In the middle phase of a 12 kV breaker, the current enters and leaves the tank straight through the side walls. This part carries it from a clamp inside to the line's lug outside.

- Datum: the wall's outer face and the bushing's level axis.
- Inside, a slit clamp with an 18.1 mm bore grips it from 66 to 94 mm behind the datum. The part is pushed in from outside.
- Insulation is moulded round it from 55 mm inside to 219 mm outside, resin but for the last 3 mm of soft silicone, and needs a round, smooth surface there.
- Outside, a lug is held by two upright M12 bolts, 40 mm apart along the axis, with 24 mm washers. The end may reach 390 mm from the datum.
- Current: 630 A continuous, at most 3 A/mm².
- The line's jumper pulls down with 300 N midway between the bolts.
- The outer end stands in rain.
- Two per breaker, 3,000 a year.

A round clamp at one end and a flat lug at the other suggest one copper rod with its outer end pressed flat, so no joint lies in the current's path. An 18 mm rod carries 630 A / 254 mm² = 2.5 A/mm². The palm, 35.3 × 7.2 mm, keeps 254 mm² up to its holes, where the lug shares the current.

The rod runs 94 mm inward, to the clamp's far face, and a 1 mm chamfer leads it into the bore. Outside it stays round for 22 mm past the insulation, so the moulds can close on it. A 21.6 mm transition and the 65 mm palm end at 328 mm.

The two 13 mm holes sit 13 and 53 mm from the end, which leaves each 24 mm washer fully on the flat. The jumper bends the rod most where it leaves the resin: 300 N × 79 mm / 573 mm³ = 41 MPa. Tin protects the contact faces from the weather.

The part in FreeCAD (millimetres):

```python
"""Straight conductor. Its level axis is z, outward from the wall's outer face; y points up."""

import math

import FreeCAD as App
import Part
from FreeCAD import Vector

ROD_D, ROD_IN, PALM_OUT = 18, 94, 328  # lengths from the outside of the wall
PALM_L, PALM_HOLE, PALM_HOLES = 65, 13, (13, 53)
PALM_W, PALM_T, PALM_BLEND = 1.96 * ROD_D, 0.4 * ROD_D, 1.2 * ROD_D
ROD_LEAD = 1


def cross_bore(part, d, start, way, depth):
    """Drills the part from a point along any direction."""
    return part.cut(Part.makeCylinder(d / 2, depth, start, way))


def rounded_rectangle(width, height, radius, z):
    x, y = width / 2, height / 2
    cx, cy = x - radius, y - radius
    k = radius * math.sqrt(0.5)
    edges = [
        Part.LineSegment(Vector(-cx, -y, z), Vector(cx, -y, z)),
        Part.Arc(Vector(cx, -y, z), Vector(cx + k, -cy - k, z), Vector(x, -cy, z)),
        Part.LineSegment(Vector(x, -cy, z), Vector(x, cy, z)),
        Part.Arc(Vector(x, cy, z), Vector(cx + k, cy + k, z), Vector(cx, y, z)),
        Part.LineSegment(Vector(cx, y, z), Vector(-cx, y, z)),
        Part.Arc(Vector(-cx, y, z), Vector(-cx - k, cy + k, z), Vector(-x, cy, z)),
        Part.LineSegment(Vector(-x, cy, z), Vector(-x, -cy, z)),
        Part.Arc(Vector(-x, -cy, z), Vector(-cx - k, -cy - k, z), Vector(-cx, -y, z)),
    ]
    return Part.Wire([e.toShape() for e in edges])


heel = PALM_OUT - PALM_L
rod = Part.makeCylinder(ROD_D / 2, heel - PALM_BLEND + ROD_IN, Vector(0, 0, -ROD_IN))
rod = rod.makeChamfer(ROD_LEAD, [min(rod.Edges, key=lambda e: e.CenterOfMass.z)])

neck = rounded_rectangle(ROD_D - 0.2, ROD_D - 0.2, ROD_D / 2 - 0.3, heel - PALM_BLEND)
palm = rounded_rectangle(PALM_W, PALM_T, 1, heel)
blend = Part.makeLoft([neck, palm], True, True)
blade = Part.Face(palm).extrude(Vector(0, 0, PALM_L))

conductor = rod.multiFuse([blend, blade]).removeSplitter()
for z in PALM_HOLES:
    conductor = cross_bore(
        conductor, PALM_HOLE, Vector(0, -PALM_T, PALM_OUT - z), Vector(0, 1, 0), 2 * PALM_T
    )

result = conductor
Part.show(result)
```
